A cleaning robot's drive wheel hangs on one side of its gear case. This axle joins the wheel to the last gear. Positions z are from the back of the case; the wheel is on the minus side.

- Two bronze bushes, bore 4.04 mm, from z = -7 to -3 mm and from 4 to 8 mm.
- Plastic gear: bore 3.98 mm from z = 8.2 to 10.2 mm, then a hexagonal socket 6.05 mm across flats up to 12.3 mm. The case's cover lies at 12.6 mm.
- Plastic wheel hub: blind bore of 3.55 mm from z = -7.45 to -15.15 mm, its mouth widened to 4.15 mm and tapering over the first 0.3 mm, pressed on for good.
- Assembly: bushes and gear are in place first, the axle enters from the gear's side, and the wheel goes on last.
- Loads: 6.4 N at z = -8.7 mm, and 0.25 N m peak.
- 60,000 a year.

Everything must pass in from the gear's side, so the axle gets thinner toward the wheel: a hexagon of 6 mm, a shank of 4 mm and a nose of 3.6 mm. The nose slips through the bushes without marking them, and takes the knurl that bites into the hub. On a smooth nose, a press of 0.05 mm alone would slacken as the plastic creeps. So the nose has a straight knurl of 28 teeth, rolled to 3.8 mm over the crests and 3.4 mm at the roots, which still passes the gear's bore of 3.98 mm. Its crests bite 0.125 mm deep into the hub over a length of 6.3 mm, at a mean radius of 1.84 mm. The peak torque then presses on their flanks with 250 / (1.84 x 28 x 0.125 x 6.3) = 6 MPa, which is low for a hard plastic.

That shape suits cold heading. The hexagon is upset on the end of the wire, with no cutting, in a steel made for it. It is 2 mm long and stays 0.4 mm below the cover.

The nose is the weakest section in torsion: at the knurl's roots 16 x 250 / (π x 3.4³) = 32 MPa, which is low for this steel. Bending by the wheel's load is smaller still. It acts 3.7 mm outside the middle of the nearer bush, so 24 N mm on a 4 mm shank gives about 4 MPa. The shoulder at z = -7.45 mm does not stop the hub, for it slopes from 3.6 to 4 mm over 0.4 mm, and would touch the taper in the hub's mouth only 0.275 mm further on. The floor of the bore does, on the axle's tip at z = -14.95 mm: the hub can go 0.2 mm too far, and is then still 0.25 mm short of the bush.

The model, in build123d:

```python
"""Wheel axle."""

from build123d import *

ADD, CUT = Mode.ADD, Mode.SUBTRACT
DRAFT = 1
WHEEL_X = 112.5
WHEEL_W = 16.5
CASE_X = 121.2
AXLE_D = 4
KNURL_D = 3.6  # the plain nose, before the knurl is rolled
KNURL_CREST, KNURL_ROOT, KNURL_TEETH = 3.8, 3.4, 28
AXLE_HEX = 6
GEAR_Z = [(2.1, 4.8), (5.2, 8.2), (8.6, 12.3)]


def level(z):
    return Plane.XY.offset(z)


def spots(places, z=0):
    return [Location((p[0], p[1], z), p[2] if len(p) > 2 else 0) for p in places]


def outline(points, grow=0):
    """A polygon; a third number rounds that corner."""
    with BuildSketch() as sketch:
        Polygon(*[p[:2] for p in points], align=None)
        if grow:
            offset(amount=grow, kind=Kind.INTERSECTION)
        for x, y, radius in (p for p in points if len(p) > 2):
            fillet(sketch.vertices().sort_by_distance((x, y, 0))[0], radius)
    return sketch.sketch


def flats(part, z):
    """The level faces at that height."""
    return part.faces().filter_by(Plane.XY).filter_by_position(Axis.Z, z - 0.01, z + 0.01)


def tapered(sketch, z0, z1, draft):
    """Extrudes a sketch from z0 to z1, where the mould's draft has made it narrower."""
    root = Plane((0, 0, z0), z_dir=(0, 0, z1 - z0))
    solids = extrude(level(z0) * sketch, abs(z1 - z0), dir=root.z_dir, mode=Mode.PRIVATE).solids()
    return [s.draft(s.faces() - s.faces().filter_by(Plane.XY), root, draft) if draft else s for s in solids]


def drafted(sketch, z0, z1, mode=ADD, draft=DRAFT, at=((0, 0),), corner=0):
    """corner rounds the edges at z1: the floor of a pocket."""
    solids = [s.fillet(corner, flats(s, z1).edges()) if corner else s for s in tapered(sketch, z0, z1, draft)]
    with Locations(*spots(at)):
        add(solids, mode=mode)


def turned(points, mode=ADD, at=((0, 0),)):
    """Revolves a section of (radius, z) about z."""
    body = revolve(Plane.XZ * outline(points), Axis.Z, mode=Mode.PRIVATE)
    with Locations(*spots(at)):
        add(body, mode=mode)


def hexagon(flats):
    with BuildSketch() as sketch:
        RegularPolygon(flats / 2, 6, major_radius=False)
    return sketch.sketch


AXLE_TIP = WHEEL_X - WHEEL_W / 2 + 2 - CASE_X
AXLE_SHOULDER, AXLE_HEAD = AXLE_TIP + 7.5, (GEAR_Z[2][1] - 2.1, GEAR_Z[2][1] - 0.1)
KNURL_END = AXLE_SHOULDER - 0.4  # short of the taper in the hub's mouth
KNURL_GROOVE = [(KNURL_ROOT / 2, 0), (KNURL_ROOT / 2 + 0.21, -0.21), (KNURL_ROOT / 2 + 0.21, 0.21)]  # 90 degrees between its flanks
AXLE_SHANK = [(0, AXLE_TIP), (KNURL_D / 2 - 0.3, AXLE_TIP), (KNURL_CREST / 2, AXLE_TIP + 0.5), (KNURL_CREST / 2, KNURL_END - 0.3), (KNURL_D / 2, KNURL_END - 0.1), (KNURL_D / 2, AXLE_SHOULDER), (AXLE_D / 2, AXLE_SHOULDER + 0.4), (AXLE_D / 2, AXLE_HEAD[0])]

with BuildPart() as axle:
    turned(AXLE_SHANK + [(0, AXLE_HEAD[0])])
    # The straight knurl that drives the hub
    drafted(outline(KNURL_GROOVE), AXLE_TIP, KNURL_END, CUT, 0, [(0, 0, 360 * k / KNURL_TEETH) for k in range(KNURL_TEETH)])
    drafted(hexagon(AXLE_HEX), *AXLE_HEAD, draft=0)

result = axle.part
```
